Two of these uprights hold a 19 mm wide camera in the nose of a quadcopter, one on each side, 25 mm apart inside; the camera sits on 3 mm spacers and tilts by hand on one M2 screw each side, 18.5 mm ahead of the nose posts and 14.5 mm above the lower deck, with some adjustment. Measured from the posts, positive to the rear, the lower deck has a slot 2.6 mm wide from −9.55 to 3.55 mm and the upper deck has one from 5.45 to 15.05 mm; both decks are 2.5 mm thick, posts hold them 30 mm apart, and the upright must stand by itself while the upper deck is off. The yearly need is 1,200.

The decks can do the holding, so the upright needs no screws of its own. It is routed from 2.5 mm carbon-epoxy sheet, with a 13 mm tab below and a 9.5 mm tab above. Each tab is 2.4 mm high and stays inside its deck.

A shoulder at each end of the lower tab keeps the plate upright while the upper deck is off. The shoulders are 30.05 mm apart in height, 0.05 mm more than the posts, so the decks pinch the plate and it cannot rattle. Round reliefs of 1.25 mm radius at the tab roots let the shoulders seat, and the tab corners are chamfered by 0.4 mm to find the slots.

The camera screw passes a 4 x 6.5 mm upright slot under a washer, which gives about 2 mm of adjustment up and down. A large window, a second slot and three 3 mm holes complete the plate.

CAD program (FreeCAD, mm):

```python
"""Camera plate. Lying flat; x is measured from the nose standoffs, y up from the bottom plate.

The points below give x from the middle of the frame, 111.5 mm behind those standoffs; at() shifts them.
"""

import FreeCAD as App
import Part
from FreeCAD import Vector

PLATE_T = 2.5  # bottom, top and camera plates
STANDOFF_L = 30
PLATE_CORNER_R = 1.25
LEAD_IN = 0.4  # chamfer on the tab corners
NOSE_POST = (-111.5, 20.5)
LOWER_TAB, UPPER_TAB = (-121, -108), (-106, -96.5)
TAB_H = 2.4
CAMERA_PINCH = 0.05  # the shoulders stand so much higher than the standoffs, and the long plates clamp them
CAMERA_H = STANDOFF_L + CAMERA_PINCH
TAB_RELIEF_R = 1.25  # lets the shoulders seat
CAMERA_FRONT = [(-119, CAMERA_H), (-130.5, 27.5), (-135.5, 13), (-130, 8), (-128.5, 5.5), (-125, 0)]  # the plate stands on a shoulder at each end of its tab
CAMERA_BACK = [(-103, 0), (-102.5, 15), (-101, 21), (-97, 25.5), (-92, 27), (-92, CAMERA_H)]
CAMERA_WINDOW, CAMERA_WINDOW_R = [(-126.5, 10), (-121.5, 8.5), (-115, 17), (-119.5, 22.5), (-126.5, 22.5)], 3
CAMERA_SLOTS = [((-130, 14.5), 6.5, 4), ((-110.5, 19.5), 9, 5)]  # centre, height, width
CAMERA_HOLES, CAMERA_HOLE_D = [(-127, 25), (-116.5, 8.5), (-122.5, 5.5)], 3


def at(x, y):
    return Vector(x - NOSE_POST[0], y, 0)


def lines(points):
    return Part.makePolygon([at(*p) for p in points]).Edges


def arc(start, middle, end):
    return Part.Arc(at(*start), at(*middle), at(*end)).toShape()


def prism(edges):
    return Part.Face(Part.Wire(edges)).extrude(Vector(0, 0, PLATE_T))


def uprights(shape):
    """The edges that run through the thickness of the plate."""
    return [e for e in shape.Edges if e.BoundBox.ZLength > PLATE_T / 2]


def slot(centre, height, width):
    x, y = centre
    r = width / 2
    h = height / 2 - r
    return prism(
        lines([(x + r, y - h), (x + r, y + h)])
        + [arc((x + r, y + h), (x, y + h + r), (x - r, y + h))]
        + lines([(x - r, y + h), (x - r, y - h)])
        + [arc((x - r, y - h), (x, y - h - r), (x + r, y - h))]
    )


low, high = -TAB_H, CAMERA_H + TAB_H
lower_tab = [(LOWER_TAB[0], 0), (LOWER_TAB[0], low), (LOWER_TAB[1], low), (LOWER_TAB[1], 0)]
upper_tab = [(UPPER_TAB[1], CAMERA_H), (UPPER_TAB[1], high), (UPPER_TAB[0], high), (UPPER_TAB[0], CAMERA_H)]

# Outer ends of the half-round reliefs beside the tabs
lower_front = (LOWER_TAB[0] - 2 * TAB_RELIEF_R, 0)
lower_back = (LOWER_TAB[1] + 2 * TAB_RELIEF_R, 0)
upper_front = (UPPER_TAB[0] - 2 * TAB_RELIEF_R, CAMERA_H)
upper_back = (UPPER_TAB[1] + 2 * TAB_RELIEF_R, CAMERA_H)

side = lines([upper_front] + CAMERA_FRONT + [lower_front])
side.append(arc(lower_front, (LOWER_TAB[0] - TAB_RELIEF_R, TAB_RELIEF_R), lower_tab[0]))
side += lines(lower_tab)
side.append(arc(lower_tab[-1], (LOWER_TAB[1] + TAB_RELIEF_R, TAB_RELIEF_R), lower_back))
side += lines([lower_back] + CAMERA_BACK + [upper_back])
side.append(arc(upper_back, (UPPER_TAB[1] + TAB_RELIEF_R, CAMERA_H - TAB_RELIEF_R), upper_tab[0]))
side += lines(upper_tab)
side.append(arc(upper_tab[-1], (UPPER_TAB[0] - TAB_RELIEF_R, CAMERA_H - TAB_RELIEF_R), upper_front))

plate = prism(side)
plate = plate.makeFillet(PLATE_CORNER_R, [e for e in uprights(plate) if 0 < round(e.CenterOfMass.y) < STANDOFF_L])
tab_corners = [e for e in uprights(plate) if e.CenterOfMass.y < low + 0.01 or e.CenterOfMass.y > high - 0.01]
plate = plate.makeChamfer(LEAD_IN, tab_corners)

window = prism(lines(CAMERA_WINDOW + CAMERA_WINDOW[:1]))
window = window.makeFillet(CAMERA_WINDOW_R, uprights(window))
plate = plate.cut(window)
for centre, height, width in CAMERA_SLOTS:
    plate = plate.cut(slot(centre, height, width))
for hole in CAMERA_HOLES:
    plate = plate.cut(Part.makeCylinder(CAMERA_HOLE_D / 2, PLATE_T, at(*hole)))

result = plate
Part.show(result)
```
